A tall, narrow power unit hangs on a rack by two of these, so we need 8,000 a year.

On the rack side there is a keyhole in 2 mm sheet: a 16 mm entry, a 9 mm slot, and 8 mm free behind the sheet. The unit is pushed in, drops 15 mm and stays there by its weight. People lift it off again without tools.

On the unit side the seat is a flat steel face. An M4 thread lies behind it, from 0.3 to 3.2 mm below the face.

One peg may have to take everything: 180 N along the slot when somebody tugs the cord, or 85 N straight out when a plug is pulled. Indoors, dry, -5 to 45 °C.

Everything here is round about one axis, so I turn the peg from free-cutting steel, 11SMnPb30, and blacken it.

- **Base:** 22 across and 2.5 thick. It spreads the tilting load over the unit's sheet.
- **Neck:** 8.6 across, 0.4 less than the slot, and 3 long for the 2 mm sheet.
- **Head:** 14 across and 3 thick. It passes the 16 entry and laps the slot by 2.1 a side inside its broken edge. It reaches 4 mm behind the rack's sheet.

A 4.5 bore with a 90° countersink, 9 across, takes a flush M4 × 12 screw. That screw ends 3.5 below the seat, so it fills the thread.

180 N at the neck's far end bends its root with 180 × 3 N·mm. Over a section modulus of 58 mm³ that is 9 MPa, so the sizes follow from the keyhole and the screw, not from strength.

The exposed rims are chamfered 0.4 so that they don't catch in the keyhole.

CAD program (OpenSCAD, mm):

```openscad
// Peg.

$fn = 96;

PEG_BASE = 22;
PEG_HEAD = 14;
PEG_NECK = 8.6;
PEG_BORE = 4.5;
PEG_SINK = 9;
PEG_EDGE = 0.4;
PEG_BASE_H = 2.5;
PEG_NECK_H = 3;
PEG_H = 8.5;

eps = 0.01;

module base() {
    hull() {
        cylinder(h = PEG_BASE_H - PEG_EDGE, d = PEG_BASE);
        cylinder(h = PEG_BASE_H, d = PEG_BASE - 2 * PEG_EDGE);
    }
}

module neck() {
    cylinder(h = PEG_H, d = PEG_NECK);
}

module head() {
    head_h = PEG_H - PEG_BASE_H - PEG_NECK_H;
    translate([0, 0, PEG_BASE_H + PEG_NECK_H])
        hull() {
            cylinder(h = head_h, d = PEG_HEAD - 2 * PEG_EDGE);
            translate([0, 0, PEG_EDGE])
                cylinder(h = head_h - 2 * PEG_EDGE, d = PEG_HEAD);
        }
}

// Through bore with a 90 degree countersink at the top
module screw_hole() {
    translate([0, 0, -eps])
        cylinder(h = PEG_H + 2 * eps, d = PEG_BORE);
    translate([0, 0, PEG_H - PEG_SINK / 2])
        cylinder(h = PEG_SINK / 2 + eps, r1 = 0, r2 = PEG_SINK / 2 + eps);
}

difference() {
    union() {
        base();
        neck();
        head();
    }
    screw_hole();
}
```
